This one closes the head of our table robot, and it gets the project's one expensive tool. 300 a year, indoors, IP20.

Datum is the elbow axis, x forward, and the arm's rim. The rim is 84 mm wide and starts at x = -80. Drives up to 64 mm wide reach 266 mm up between x = 111 and 254. A moving shaft and its holder reach 223 mm up, as far forward as x = 296.

Threads are M4. Two are in a flat front lip at x = 303.8, 6.5 mm up and 20 mm to each side. Four are in side plates at x = 49: 38.8 mm out at 13 mm up, and 37.45 mm out at 144 mm up.

A conduit fitting, Ø42, stands at x = -50 and ends 160 mm up; the conduit goes on above and bends over, to the side in use, but it swivels and can be swung straight back. At x = -74 is a socket panel, 64 mm wide at its foot. The cover must come off upward with all of it connected.

The shape follows what is inside: 160 mm high at the rear wall, rising to 178.5 mm ahead of the elbow, 273 mm over the lift drive, 232 mm at the nose. With a 3 mm wall that leaves 4 mm above the highest screw.

Injection-moulded ABS makes these steps in one light piece. The tool parts at the rim, so the sides lean 0.6° to release, and their upper edges are rounded 6 mm.

To lift off past the conduit, the tail has a slot open at the bottom. It is 62 mm wide at the rim, and the fixed panel stands behind it. Its edges lean 3°, because the tool's halves shut against each other there and would scuff on upright faces. At the fitting's top it is still 45 mm wide, clear of Ø42.

With the slot alone, the cover would miss IP20 above the panel, from 122 mm up: between the slot's edge on the rear wall and the fitting a gap of 13 to 15 mm would lead inside, and a 12.5 mm ball must not pass. So each edge has a rib inside, that runs 6 mm forward from the rear wall and from the roof down to 123 mm above the rim, 1 mm clear of the sheet that the fitting stands on. The ribs are flush with the edges at their foot but stand upright, and thin downward by 0.5° on each face, from 2 mm to 1.4 mm: if they leaned with the edges, the tool's core couldn't draw out past them. That brings the gap to 11.4 mm at most, at the fitting's Ø40 neck. When the cover is lifted off, the ribs pass the fitting about 10 mm away.

The six screw holes are Ø7, drilled in a jig, for flanged brass sleeves slightly longer than the wall. The screws then clamp metal on metal, and the ABS can't creep or crack under them.

CAD program (CadQuery, mm):

```python
"""Cover."""

import math
import cadquery as cq

ARM_HALF = 42
ARM_TAIL = -80
ARM_NOSE = 316
ARM_H = 60
LIP_SCREWS = (-20, 20)
LIP_SCREW_Z = 66.5
COVER_WALL, COVER_DRAFT, COVER_EDGE = 3, 0.6, 6
COVER_PROFILE = [(ARM_TAIL, 0, 0), (-78, 160, 20), (-18, 178.5, 220), (92, 178.5, 12), (98, 273, 11), (262, 273, 8), (273, 232, 5), (304.5, 232, 8), (307, 0, 0)]
COVER_SCREW_X, COVER_SCREW_Z, CONDUIT_X = 49, (13, 144), -50
LIMITER_D = 7
RIB_FRONT, RIB_FOOT, RIB_T, RIB_DRAFT = -69.5, 123, 1.4, 0.5   # the ribs inside the slot's edges: how far forward and down they reach, and their thickness at the foot
COVER_SLOT, SHUT_OFF = 62, 3                      # open down the rear wall, so that the cover lifts off past the conduit: its width at the seam, and its edges' lean


def narrowing(height, degrees):
    return abs(height) * math.tan(math.radians(degrees))


def cover_half(z):
    return ARM_HALF - narrowing(z, COVER_DRAFT)


def cover_body(inset=0):
    """The stepped side profile between two drafted sides; with inset, the room inside it."""
    below, above = -20, 300
    (x0, _, _), (x1, z1, _), (x2, z2, _), (x3, _, _) = *COVER_PROFILE[:2], *COVER_PROFILE[-2:]
    outline = [(x0 + (x1 - x0) * below / z1, below), *[(x, z) for x, z, _ in COVER_PROFILE[1:-1]], (x3 + (x2 - x3) * below / z2, below)]
    profile = cq.Face.makeFromWires(cq.Wire.makePolygon([cq.Vector(x, z, 0) for x, z in reversed(outline)], close=True))
    for x, z, r in COVER_PROFILE[1:-1]:
        corner = min(profile.Vertices(), key=lambda v: (v.Center() - cq.Vector(x, z, 0)).Length)
        profile = profile.fillet2D(r, [corner])
    wire = profile.outerWire()
    wires = wire.offset2D(-inset) if inset else [wire]

    low, high = cover_half(0) + narrowing(below, COVER_DRAFT) - inset, cover_half(above) - inset
    sides = (
        cq.Workplane("YZ", origin=(2 * ARM_TAIL, 0, 0))
        .polyline([(-low, below), (low, below), (high, above), (-high, above)])
        .close()
        .extrude(2 * ARM_NOSE - 2 * ARM_TAIL)
    )
    under = cq.Workplane("XY").box(1000, 200, 100, centered=(True, True, False)).translate((0, 0, -100))
    return (
        cq.Workplane("XY")
        .newObject(wires)
        .toPending()
        .extrude(ARM_HALF + 5, both=True)
        .rotate((0, 0, 0), (1, 0, 0), 90)
        .intersect(sides)
        .faces("<Y or >Y")
        .edges()
        .filter(lambda edge: edge.Center().z > below + inset + 1)
        .fillet(COVER_EDGE - inset)
        .cut(under)
    )


def cover_plug():
    """The slot for the conduit's fitting and the tail panel. It narrows upward, since the mould's halves shut on each other along its edges."""
    return (
        cq.Workplane("XY", origin=(ARM_TAIL, 0, 0))
        .slot2D(2 * (CONDUIT_X - ARM_TAIL) + COVER_SLOT, COVER_SLOT)
        .extrude(COVER_PROFILE[2][1] + 10, taper=SHUT_OFF)
    )


def cover_room():
    """The room inside, less a rib at each edge of the slot, which keeps a 12.5 mm ball out beside the conduit's fitting. The ribs thin downward, the way the core draws."""
    beside = COVER_SLOT / 2 - narrowing(RIB_FOOT, SHUT_OFF) + 0.1   # the slot's edge at the ribs' foot, and a hair more, so that the slot doesn't cut them
    length, height = RIB_FRONT - ARM_TAIL, COVER_PROFILE[1][1] - RIB_FOOT
    wider = 2 * narrowing(height, RIB_DRAFT)
    room = cover_body(COVER_WALL)
    for side in (-1, 1):
        rib = (
            cq.Workplane("XY", origin=((ARM_TAIL + RIB_FRONT) / 2, side * (beside + RIB_T / 2), RIB_FOOT))
            .rect(length, RIB_T)
            .workplane(offset=height)
            .rect(length + wider, RIB_T + wider)
            .loft(ruled=True)
        )
        room = room.cut(rib)
    return room


def cover_side(side, z):
    return cq.Plane(origin=(COVER_SCREW_X, side * cover_half(z), z), xDir=(1, 0, 0), normal=(0, side, narrowing(1, COVER_DRAFT)))


def cover_nose(y):
    (x2, z2, _), (x3, _, _), z = *COVER_PROFILE[-2:], LIP_SCREW_Z - ARM_H
    return cq.Plane(origin=(x3 + (x2 - x3) * z / z2, y, z), xDir=(0, 1, 0), normal=(1, 0, 0))


COVER_SCREWS = [cover_side(side, z) for side in (-1, 1) for z in COVER_SCREW_Z] + [cover_nose(y) for y in LIP_SCREWS]

part = cover_body().cut(cover_room()).cut(cover_plug())
for plane in COVER_SCREWS:
    part = part.cut(cq.Workplane(plane).workplane(offset=1).circle(LIMITER_D / 2).extrude(-COVER_WALL - 2))

result = part
```
